Please design the ledge that carries a linear guide rail inside a robot's turret. There are two, one on each side wall, and a carriage runs between them.

From the wall's inner face, the rail's centre line is 35 mm out. The rail is 28 wide and 590 long, held by fifteen M8 12.9 screws at 40 pitch; each reaches 14 mm below the rail. The ledge is welded to the wall along its back edge. A 38 mm cross plate is welded under it, from 143 to 181 mm ahead of its middle; on one of the two ledges it is welded to the free edge too. On the other, a small switch tab is welded to the free edge.

In a hard stop the carriage presses 15 kN on each ledge through two blocks that together cover 285 mm. The rail needs a flat, true seat after all welding. 240 a year.

Between wall and rail the ledge is a short cantilever. Flat bar of S235 is enough: sawn, welded in, and only then faced and tapped, because welding would spoil a seat made earlier.

The bar is 590 long, so the whole rail is supported, and 50 wide. The rail's far edge then lies 49 from the wall, 1 mm inside the free edge.

Thickness is 19 mm. The 15 kN acts 35 mm from the wall: 525 N m over 285 × 19² / 6 = 17.1 cm³ gives 31 MPa. It also takes the full 14 mm of each M8 screw, 1.75 diameters, with room below the tip. The holes are tapped right through, so chips fall out, except from the one above the cross plate. Their row lies 10 mm off the bar's middle, toward the free edge.

The model, in CadQuery:

```python
"""Rail bed. Origin in the middle of its underside; the wall's inner face is at y = 25, and the rail lies on top."""

import cadquery as cq

T19 = 19.05
RAILS = {  # width, height, hole pitch, screw, counterbore and its depth; block height, gap, width, length, hole pitch along and across, thread and its depth
    30: (28, 26, 80, 8, 14, 12, 45, 6, 60, 97.4, 40, 40, 8, 10),
    "30 roller": (28, 28, 40, 8, 14, 12, 45, 6, 60, 131.8, 60, 40, 8, 10),
    25: (23, 22, 60, 6, 11, 9, 40, 5.5, 48, 104.6, 50, 35, 6, 8),
    15: (15, 15, 60, 4, 7.5, 5.3, 28, 4.3, 34, 61.4, 26, 26, 4, 6)}
ROLLER = "30 roller"
WALL_Y = 250
BED_W = 50
REACH_RAIL_L = 590
REACH_RAIL_Y = 215


def row(pitch, count):
    return [(k - (count - 1) / 2) * pitch for k in range(count)]


def rail_holes(size, length):
    pitch = RAILS[size][2]
    return row(pitch, int((length - 20) // pitch) + 1)


bed = (
    cq.Workplane("XY")
    .box(REACH_RAIL_L, BED_W, T19, centered=(True, True, False))
    .faces(">Z")
    .workplane(origin=(0, 0, 0))
    .pushPoints([(x, REACH_RAIL_Y - WALL_Y + BED_W / 2) for x in rail_holes(ROLLER, REACH_RAIL_L)])
    .hole(8)
)

result = bed
```
